This is the right side of a small robot's body. It stands on the hull and carries one edge of the deck, on which a lift of about 16 N stands. One a year, used indoors.

Sizes are in mm from the floor, the centre plane and the wall's front end; the body is 270 long.

- Hull: top face 70 up, reaching out to 80. 2.9 mm tapping screws from above at 73 out; 24, 96, 190 and 226 back.
- Deck and rear cover: undersides 156 up, tops 159, edges 92.8 out. M3 machine screws from above at 82 out; 36, 130, 162 and 250 back. They are undone for service.
- Nose: side screws, 2.9 mm tapping, 17 back, 84 and 138 up.
- Rear cover: side screws, 2.9 mm tapping, 263 back, 80 and 136 up.
- A moving track runs from 99 out, up to 93 high.

The wall has 6.2 mm between the deck's edge and the track. I make it 3 mm thick, from 93 to 96 mm out, which leaves 3 mm to the track.

A 4 mm flange along the foot reaches in to 69 mm, over the hull's screws, and stiffens the long plate. Four lugs under the top edge carry deck and cover. Each tapers down to the wall at about 45°, so it prints without support. Their screws are undone for service, so the lugs have 4 mm holes for brass M3 inserts rather than threads in plastic. The side screws pass through plain 3.3 mm holes.

It is printed in PETG, standing on its flange. At 270 mm it is longer than many printers' beds, so it is turned 52° to lie across the diagonal. The outer top edge has a 1 mm chamfer.

The part in FreeCAD (millimetres):

```python
"""Right wall, as seen from the front.

x is out from the centre plane and z up from the floor; y = 0 lies 40 mm behind the wall's front end.
The result is turned 52 degrees about z, for the printer's bed.
"""

import FreeCAD as App
import Part
from FreeCAD import Vector

UP = Vector(0, 0, 1)
RIGHT = Vector(1, 0, 0)
CLEAR = 3.3
WALL = 3
PLATE = 4
INSERT_HOLE = 4
HULL_TOP = 70
BODY_HALF, BODY_FRONT, BODY_REAR, DECK_TOP = 96, -40, 230, 159
BODY_INSIDE, DECK_UNDER = BODY_HALF - WALL, DECK_TOP - WALL
WALL_SCREW_X, WALL_SCREW_Y = 73, (-16, 56, 150, 186)
DECK_SCREW_X, DECK_SCREW_Y, TAIL_TOP_SCREWS = 82, (-4, 90, 122), [(63.5, 141), (82, 210)]  # the tail's: into the deck's tabs, into the walls
NOSE_SCREWS, TAIL_SCREWS = [(-23, 138), (-23, 84)], [(223, 136), (223, 80)]  # y, z

BED_DIAGONAL = -52
SEATS_WALL = [Vector(WALL_SCREW_X, y, HULL_TOP + PLATE) for y in WALL_SCREW_Y]
SEATS_DECK = [Vector(DECK_SCREW_X, y, DECK_TOP) for y in DECK_SCREW_Y]
SEATS_TAIL_TOP = [Vector(x, y, DECK_TOP) for x, y in TAIL_TOP_SCREWS]
SEATS_NOSE = [Vector(BODY_HALF, y, z) for y, z in NOSE_SCREWS]
SEATS_TAIL = [Vector(BODY_HALF, y, z) for y, z in TAIL_SCREWS]


def bore(seats, out, d, depth):
    """A cylinder under each seat, down to depth; out points out of the face, as a screw's head does."""
    return [Part.makeCylinder(d / 2, depth, seat, out * -1) for seat in seats]


def outline(points, start, end):
    """A profile of x, z points, extruded along y from start to end."""
    corners = [Vector(x, start, z) for x, z in points]
    face = Part.Face(Part.makePolygon(corners + corners[:1]))
    return face.extrude(Vector(0, end - start, 0))


def side_wall():
    # the wall and its foot, with a 1 mm chamfer on the outer top edge
    profile = [
        (WALL_SCREW_X - 4, HULL_TOP),
        (BODY_HALF, HULL_TOP),
        (BODY_HALF, DECK_TOP - 1),
        (BODY_HALF - 1, DECK_TOP),
        (BODY_INSIDE, DECK_TOP),
        (BODY_INSIDE, HULL_TOP + PLATE),
        (WALL_SCREW_X - 4, HULL_TOP + PLATE),
    ]
    part = outline(profile, BODY_FRONT, BODY_REAR)
    lug = [(BODY_INSIDE, DECK_UNDER), (DECK_SCREW_X - 4.5, DECK_UNDER), (DECK_SCREW_X - 4.5, DECK_UNDER - 8), (BODY_INSIDE, DECK_UNDER - 25)]
    lugs = [outline(lug, y - 5, y + 5) for y in (*DECK_SCREW_Y, TAIL_TOP_SCREWS[1][1])]
    part = part.multiFuse(lugs).removeSplitter()
    holes = bore(SEATS_DECK + SEATS_TAIL_TOP[1:], UP, INSERT_HOLE, WALL + 7)
    holes += bore(SEATS_WALL, UP, CLEAR, PLATE)
    holes += bore(SEATS_NOSE + SEATS_TAIL, RIGHT, CLEAR, WALL)
    for hole in holes:
        part = part.cut(hole)
    return part


result = side_wall().rotated(Vector(0, 0, 0), UP, BED_DIAGONAL)
Part.show(result)
```
